This adapter joins a robot's last joint to its tool flange. Heights are from the joint's output face, positive toward the tool.
- Output: 45 mm pilot, ten M3 threads on a 37 mm circle from 18°, a 3 mm dowel at 72° standing 3.5 mm out, a 25 mm wire flange in the centre.
- Round it, fixed wrist parts: 62 mm across up to −2.5 mm, 76 mm up to −15.5, and a ring of 79 mm up to −20. You turn past them.
- Tool flange: 79 mm outside, starts at −4 mm. Its bore is 70 mm up to about +3 and 69 mm beyond. Six radial M3 screws at +0.5 mm, from 30°, hold it.

Peak torque is 34 N m; a 5 kg load sits 139 mm in front of the output. The tool flange comes off for wiring, and its joint must keep out dust and splashes. 500 a year.

Nearly every surface is round and must be concentric, so I turn it from 6061-T6 and drill it on the mill.

A 6 mm web sits on the output. For friction alone to carry 34 N m, each of the ten screws must clamp with 34 / (10 × 0.0185 × 0.15) = 1.2 kN, which an M3 manages. The pilot centres the ring and the dowel clocks it. Pilot and dowel hole are held within 0.02 mm of each other, or they would fight.

A skirt reaches back over the wrist to −19.5 mm, 79 mm outside. It clears the fixed parts by 0.3 mm at the 76 mm diameter, 1 mm at the 62, and 0.5 mm endways.

Forward, a 70 mm spigot carries the tool flange and its six radial threads. Behind those screws is a groove for a 1.5 mm O-ring. Its 66.7 mm root in the 69 mm bore leaves 1.15 mm, a squeeze of 23%, so water that enters at the screws stops there. The skirt's gap is open, so flange sealant goes between web and output; it keeps water from the screw holes and the centre bore.

The part in CadQuery (millimetres):

```python
"""Tool ring. z points toward the tool; the joint's output face, the brief's zero, is at z = 147."""

import cadquery as cq

SLIP = 0.04
EASY = 0.2
LEAD_IN = 0.4
GAP = 0.5
PITCH = {2: 0.4, 2.5: 0.45, 3: 0.5, 4: 0.7, 5: 0.8, 6: 1, 8: 1.25}
CLEAR = {2: 2.4, 2.5: 2.9, 3: 3.4, 4: 4.5, 5: 5.5, 6: 6.6, 8: 9}

# The small joint
FLANGE, SEAM, NOSE, JOINT_FACE = 76, 8, 62, -23
LIP_SEAL = (45, 52, 4)
COUPLING = (37, 10)  # circle of screws: diameter, count
SCREW, WEB = 3, 6
COUPLING_PIN = (3, 8)
TUBE_FLANGE = 25
PIN_OUT = COUPLING_PIN[1] / 2 - 0.5  # how far the coupling's dowel stands out of the output flange

WRIST_SEAT = 124
TOOL_R, SPIGOT, ROOM = 39.5, 70, 69
JOINT_Z, STEP_Z, RIM_Z = 143, 150, 155
SEAL_ROOT, SEAL_GROOVE, SEAL_Z = 66.7, 2, 153  # O-ring behind the screws, squeezed by 23 %
SEAM_RING = 3  # width of the wrist's fixed 79 mm ring, behind the skirt

FACE = WRIST_SEAT - JOINT_FACE
TOOL_WEB = FACE + WEB
TOOL_SCREW_Z = JOINT_Z + 4.5

# Half section
start = WRIST_SEAT + SEAM_RING + GAP
seam = WRIST_SEAT + SEAM
spigot_r = (SPIGOT - SLIP) / 2
room_r = (ROOM - EASY / 2) / 2
mouth_r = (ROOM - 9) / 2
bore_r = (TUBE_FLANGE + 3) / 2
seal_r = LIP_SEAL[0] / 2
nose_r = (NOSE + 2) / 2
skirt_r = (FLANGE + 0.6) / 2

tool = (
    cq.Workplane("XZ")
    .polyline([
        (TOOL_R, start), (TOOL_R, JOINT_Z),
        (spigot_r, JOINT_Z), (spigot_r, STEP_Z),
        (room_r, STEP_Z), (room_r, RIM_Z),
        (mouth_r, RIM_Z), (mouth_r, TOOL_WEB),
        (bore_r, TOOL_WEB), (bore_r, FACE),
        (seal_r, FACE), (seal_r, FACE - 2),
        (nose_r, FACE - 2), (nose_r, seam),
        (skirt_r, seam), (skirt_r, start),
    ])
    .close()
    .revolve(360, (0, 0, 0), (0, 1, 0))
)


def at_corners(*corners):
    """Picks the circular edges at these (r, z)."""
    return lambda e: any(abs(e.radius() - r) < 0.01 and abs(e.Center().z - z) < 0.01 for r, z in corners)


# Lead-in chamfers on the outside corners; the narrow step on the spigot takes a smaller one
tool = (
    tool.edges("%CIRCLE")
    .filter(at_corners(
        (TOOL_R, start), (TOOL_R, JOINT_Z), (room_r, RIM_Z), (mouth_r, RIM_Z), (bore_r, TOOL_WEB),
        (bore_r, FACE), (seal_r, FACE - 2), (nose_r, seam), (skirt_r, start)))
    .chamfer(LEAD_IN)
    .edges("%CIRCLE")
    .filter(at_corners((spigot_r, STEP_Z)))
    .chamfer(0.4 * (spigot_r - room_r))
)

# O-ring groove
groove = (
    cq.Workplane("XY", origin=(0, 0, SEAL_Z - SEAL_GROOVE / 2))
    .circle(SPIGOT / 2)
    .circle(SEAL_ROOT / 2)
    .extrude(SEAL_GROOVE)
)
tool = tool.cut(groove)

# Coupling screws, and a blind reamed hole, 1 deeper than its pin goes in
coupling_face = cq.Workplane("XY", origin=(0, 0, FACE))
coupling_holes = (
    coupling_face.polarArray(COUPLING[0] / 2, 90, 360, COUPLING[1])
    .circle(CLEAR[SCREW] / 2)
    .extrude(WEB)
)
coupling_pin_hole = (
    coupling_face.polarArray(COUPLING[0] / 2, 90 - 180 / COUPLING[1], 360, 1)
    .circle(COUPLING_PIN[0] / 2)
    .extrude(PIN_OUT + 1)
)
tool = tool.cut(coupling_holes).cut(coupling_pin_hole)

# Six radial M3 holes, threaded 7 deep
m, length = 3, 7
spigot_face = cq.Workplane("YZ", origin=(SPIGOT / 2, 0, TOOL_SCREW_Z))
thread = spigot_face.circle(m / 2).extrude(-length)
core = spigot_face.circle((m - PITCH[m]) / 2).extrude(-length - 2 * PITCH[m])
screw_hole = thread.union(core)
for angle in range(30, 390, 60):
    tool = tool.cut(screw_hole.rotate((0, 0, 0), (0, 0, 1), angle))

result = tool
```
